To measure how far a soft thumb has curled, light is sent through a stretchable guide under its back, up one side and down the other. Your part is the opaque body that holds the clear core and keeps outside light out. The core, 1 mm square, is poured into it as a liquid and then covered.

From the thumb's root face, z toward the tip and y toward the palm, the two legs run at x ±3.35, y −4.65. An LED and a photodiode, 3 mm round with domes 4.16 high, face up them from z 1. A stiff plate must rest on your part at z 7. It and another at z 55 to 58 pinch each leg in a 2.7 mm notch turned by 45°. The turn lies beyond z 59, in a fingertip 20 mm long.

At full curl the legs stretch by half. Five a year.

It has to stretch by half with the thumb and absorb stray light, so it is an opaque silicone, cast in a closed mould that already has the U. The mould parts at y −4.65, where the legs are widest. A rib in its back half leaves the groove, and two pins, which stay in until the core and its cover have set, leave the pockets.

The legs are 3 mm square and stand on their corners, as the notches ask; the 2.7 mm notches then pinch them by 0.3 mm and hold them in place. From z 1 to 7 the ends grow to 3.8 mm with well-rounded corners. This makes room for the diodes, and a shoulder for the plate. The pockets are 2.6 mm for 3 mm lenses, so the rubber grips them and no light leaks past.

The groove is 1 mm wide and opens toward the back along its whole length, turn included, so the core can be poured level in one go. Its floor leaves about 0.8 mm of cladding at the core's corners. The legs run 1 mm past z 59 before the half turn of 3.35 mm radius.

The model, in CadQuery:

```python
"""Thumb top waveguide."""

import math
import cadquery as cq

ROOT_L = 14  # length before the part that bends
BANDS = 15
BAND_PITCH = 3
LENGTH = ROOT_L + BANDS * BAND_PITCH
GUIDE_X, GUIDE_Y = 3.35, -4.65
GUIDE_W, CORE_W = 3, 1
END_W, END_L, END_CORNER = 3.8, 6, 1.7  # enlarged ends
POCKET_GRIP = 0.4  # on the lens
LOOP_RUN = 1  # into the fingertip before the half turn
LENS_D = 3
LENS_H = 4.16
FLANGE_T = 1

LEGS = [(GUIDE_X, 0), (-GUIDE_X, 0)]  # the LED's leg and the photodiode's
LOOP_Z = LENGTH + LOOP_RUN  # where the half turn begins


def plane_at(z):
    """A workplane across the legs, centred between them."""
    return cq.Workplane("XY", origin=(0, GUIDE_Y, z))


def guide_body():
    """A whole waveguide, with its enlarged ends. The square legs stand on their corners."""
    diagonal = GUIDE_W * math.sqrt(2)
    legs = plane_at(FLANGE_T).pushPoints(LEGS).polygon(4, diagonal).extrude(LOOP_Z - FLANGE_T)
    loop = plane_at(LOOP_Z).moveTo(GUIDE_X, 0).polygon(4, diagonal).revolve(180, (0, 0, 0), (0, -1, 0))
    ends = (
        plane_at(FLANGE_T)
        .pushPoints(LEGS)
        .polygon(4, END_W * math.sqrt(2))
        .extrude(END_L)
        .edges("|Z")
        .fillet(END_CORNER)
    )
    return legs.union(loop).union(ends)


def guide_groove(depth=END_W):
    """The channel's groove from lens to lens. It opens toward -y, so that the core is poured level"""
    start = FLANGE_T + LENS_H
    middle = (CORE_W - depth) / 2
    legs = (
        plane_at(start)
        .pushPoints([(x, middle) for x, _ in LEGS])
        .rect(CORE_W, depth)
        .extrude(LOOP_Z - start)
    )
    loop = plane_at(LOOP_Z).moveTo(GUIDE_X, middle).rect(CORE_W, depth).revolve(180, (0, 0, 0), (0, -1, 0))
    return legs.union(loop)


def lens_pockets():
    """For the T-1 packages."""
    return plane_at(FLANGE_T).pushPoints(LEGS).circle((LENS_D - POCKET_GRIP) / 2).extrude(LENS_H)


def make_waveguide():
    """The channel of light-absorbing cladding, with a pocket for a lens at each end."""
    return guide_body().cut(guide_groove()).cut(lens_pockets())


result = make_waveguide()
```
